Each drive wheel of a mobile robot needs a body that joins a foam-filled 200 × 50 mm tyre to its axle, passing 30 N m and up to 500 N on a sill. The axle ends in a 60 mm flange with four M6 threads on a 44 mm circle and a 20 mm spigot 6 mm long; measured from that flange's face, the tyre's mid-plane lies 4 mm inboard, and a fixed bearing boss of 56 mm diameter comes to within 10 mm of the face. The tyre has a 101.4 mm bore and a bead 36 mm wide that must be held between shoulders of 120 mm diameter, yet it can't stretch over one, so the outboard shoulder is a separate ring; 120 a year.

The tyre wants to sit over the bearings, so the rim is a drum that reaches back round the bearing boss, with its web toward the outboard side. An 84 mm bore clears the 56 mm boss by 14 mm all round.

All the faces that matter are round, so it is turned from 6061-T6. The tyre's seat is cut first. Held on that, the part has its axle bore and web face cut in one chucking, so the tyre runs true to the axle.

The seat is 102 mm, which grips the tyre by 0.6 mm. The inboard shoulder is solid with the drum, 3 mm thick. The outboard end has six M4 threads on a 93 mm circle, in the middle of the 9 mm wall, for the loose ring.

The web is 8 mm thick. Peak torque asks 30 / (4 × 0.022) = 341 N of each M6 screw, which clamping friction carries.

The part in CadQuery (millimetres):

```python
"""Wheel rim. The tyre is pushed on to its seat, up to the flange; the loose flange closes the other side.
z points outboard; the axle flange's face lies at z = 29, and the tyre's mid-plane at z = 25."""

import cadquery as cq

CLEAR = {2.5: 2.9, 3: 3.4, 4: 4.5, 5: 5.5, 6: 6.6}  # ISO 273 medium
LEAD_IN = 0.5
WHEEL_W = 50
RIM_D = 102
RIM_BORE = 84
RIM_FLANGE = (120, 3)
BEAD_W = 36
RIM_WEB, RIM_CIRCLE = (29, 37), 44
AXLE_BEARING = (20, 42, 12)

BEADS = ((WHEEL_W - BEAD_W) / 2, (WHEEL_W + BEAD_W) / 2)
RIM_SCREWS = (RIM_D + RIM_BORE) / 2

r, bore, (inner, outer), hole = RIM_D / 2, RIM_BORE / 2, RIM_WEB, AXLE_BEARING[0] / 2
flange, (first, last), back = RIM_FLANGE[0] / 2, BEADS, BEADS[0] - RIM_FLANGE[1]

section = [
    (hole, inner + LEAD_IN),
    (hole + LEAD_IN, inner),
    (bore, inner),
    (bore, back + LEAD_IN),
    (bore + LEAD_IN, back),
    (flange - LEAD_IN, back),
    (flange, back + LEAD_IN),
    (flange, first - LEAD_IN),
    (flange - LEAD_IN, first),
    (r, first),
    (r, last - 1),
    (r - 1, last),
    (bore + LEAD_IN, last),
    (bore, last - LEAD_IN),
    (bore, outer),
    (hole, outer),
]

result = (
    cq.Workplane("XZ")
    .polyline(section)
    .close()
    .revolve(360, (0, 0), (0, 1))
    .copyWorkplane(cq.Workplane("XY", origin=(0, 0, outer)))
    .polarArray(RIM_CIRCLE / 2, 45, 360, 4)
    .hole(CLEAR[6], outer - inner)
    .copyWorkplane(cq.Workplane("XY", origin=(0, 0, last)))
    .polarArray(RIM_SCREWS / 2, 30, 360, 6)
    .hole(4, 12)
)
```
